A freestyle quadcopter carries its battery on this part, which closes the body from above. Datum: the aircraft's centre, nose toward -x.

- It rests on eight posts with M3 threads: x = -78.3 and ±31.5 at y = ±13.2; x = 78.3 at y = ±12.5.
- Pack and action camera weigh 335 g together. A 50 g crash makes that 164 N, at worst midway between the posts at x = ±31.5.
- Controller screws at x = ±15.25, y = ±15.25 end 5.5 mm below its underside. A fabric strap 1.4 mm thick runs through that gap and round both side edges.
- A tilting camera lens, 14 mm across, rises 0.5 mm above the underside near x = -70 to -67.
- Propeller tips sweep circles of 62.25 mm radius about x = ±82.5, y = ±82.5, just below it.
- Outdoors, 500 a year; carbon-fibre laminate is beyond the shop's tools.

Sag sets the thickness here, not strength. Between posts 63 mm apart, 164 N bends a 34.4 mm wide FR4 plate of 2 mm by 2.1 mm, at 164 x 63 / 4 / 22.9 = 113 MPa against about 345. At 1.5 mm the stress would still pass, but the plate would sag about 3.5 mm over the controller screws, where only 5.5 - 1.4 = 4.1 mm is free. That is too close.

FR4 is cut to outline on our circuit-board line, so the profile, holes and slots need no tooling.

The plate reaches 4 mm past the post centres and no further. That leaves about 3 mm to the propeller tips at the nose.

A notch 15.4 mm wide runs back to x = -66 and lets the lens tilt up without touching. The upper rim has a 0.3 mm chamfer. The lower rim is rounded to 0.5 mm all round and sanded smooth, because that is where the tightened strap bends round the plate: a square glass edge can saw through the fabric and drop the pack. One slot lies across the plate at x = -40, and four short ones near the tail.

The part in OpenSCAD (millimetres):

```openscad
// Top plate.

$fn = 96;

TOP_T = 2;
END_X = 78.3;
MID_X = 31.5;
POST_Y = 13.2;
TAIL_Y = 12.5;
BODY_X = 82.3;
EAR_R = 4;
POSTS = [for (p = [[-END_X, POST_Y], [-MID_X, POST_Y], [MID_X, POST_Y], [END_X, TAIL_Y]], s = [-1, 1]) [p.x, s * p.y]];
EDGE_BREAK = 0.3;
STRAP_EDGE = 0.5;                     // rounds the lower rim, where the tightened strap bends
M3_HOLE = 3.2;
NOTCH_X = -66;
NOTCH_Y = 7.7;
CROSS_SLOT_X = -40;
CROSS_SLOT = [10, 2];
TAIL_SLOT_X = 72.7;
TAIL_SLOT = [5, 1.6];
TAIL_SLOT_Y = [3.2, 7];

eps = 0.01;

function unit(v) = v / norm(v);
function xy(c) = [c.x, c.y];

// Points of the arc that rounds a corner (x, y, radius) of a clockwise outline, moved inwards by inset.
function blend(before, corner, after, inset) =
    let (
        at = xy(corner),
        r = corner.z,
        a = unit(xy(before) - at),
        b = unit(xy(after) - at),
        half = acos(a * b) / 2,
        centre = at + unit(a + b) * r / sin(half),
        start = at + a * r / tan(half) - centre,
        turn = sign(cross(-a, b)),    // -1 at outer corners, 1 at inner ones
        from = atan2(start.y, start.x),
        sweep = 180 - 2 * half,
        steps = max(4, ceil(sweep * $fn / 360))
    )
    [for (i = [0:steps])
        let (t = from + turn * sweep * i / steps)
        centre + (r + turn * inset) * [cos(t), sin(t)]];

function outline(corners, inset) =
    let (n = len(corners))
    [for (k = [0:n - 1])
        each blend(corners[(k + n - 1) % n], corners[k], corners[(k + 1) % n], inset)];

// Corners on the +y side, followed by their mirror images.
function both_sides(half) =
    concat(half, [for (i = [len(half) - 1:-1:0]) [half[i].x, -half[i].y, half[i].z]]);

nose_y = POST_Y + EAR_R;
tail_y = TAIL_Y + EAR_R;
top_plate_corners = both_sides([
    [NOTCH_X, NOTCH_Y, 3.5],
    [-BODY_X, POST_Y - EAR_R - 0.3, 3.9],
    [-BODY_X, nose_y, 3.9],
    [MID_X, nose_y, 200],
    [BODY_X, tail_y - 0.3, EAR_R]
]);

// Inset and height of the rim, from the lower face to the upper one.
rim = concat(
    [for (a = [0:7.5:90]) STRAP_EDGE * [1 - sin(a), 1 - cos(a)]],
    [[0, TOP_T - EDGE_BREAK], [EDGE_BREAK, TOP_T]]
);

// Centre, size and angle of each slot.
top_plate_slots = concat(
    [[[CROSS_SLOT_X, 0], CROSS_SLOT, 90]],
    [for (s = [-1, 1], y = TAIL_SLOT_Y) [[TAIL_SLOT_X, s * y], TAIL_SLOT, 0]]
);

module plate_body() {
    rings = [for (e = rim) [for (p = outline(top_plate_corners, e[0])) [p.x, p.y, e[1]]]];
    n = len(rings[0]);
    last = len(rings) - 1;
    polyhedron(
        points = [for (ring = rings) each ring],
        faces = concat(
            [[for (i = [n - 1:-1:0]) i]],
            [for (k = [0:last - 1], i = [0:n - 1])
                let (
                    j = (i + 1) % n,
                    low = k * n,
                    high = low + n
                )
                each [[low + i, low + j, high + j], [low + i, high + j, high + i]]],
            [[for (i = [0:n - 1]) last * n + i]]
        ),
        convexity = 4
    );
}

module slot(size) {
    hull()
        for (s = [-1, 1])
            translate([s * (size.x - size.y) / 2, 0])
                circle(d = size.y);
}

difference() {
    plate_body();
    translate([0, 0, -eps])
        linear_extrude(TOP_T + 2 * eps) {
            for (p = POSTS)
                translate(p)
                    circle(d = M3_HOLE);
            for (s = top_plate_slots)
                translate(s[0])
                    rotate(s[2])
                        slot(s[1]);
        }
}
```
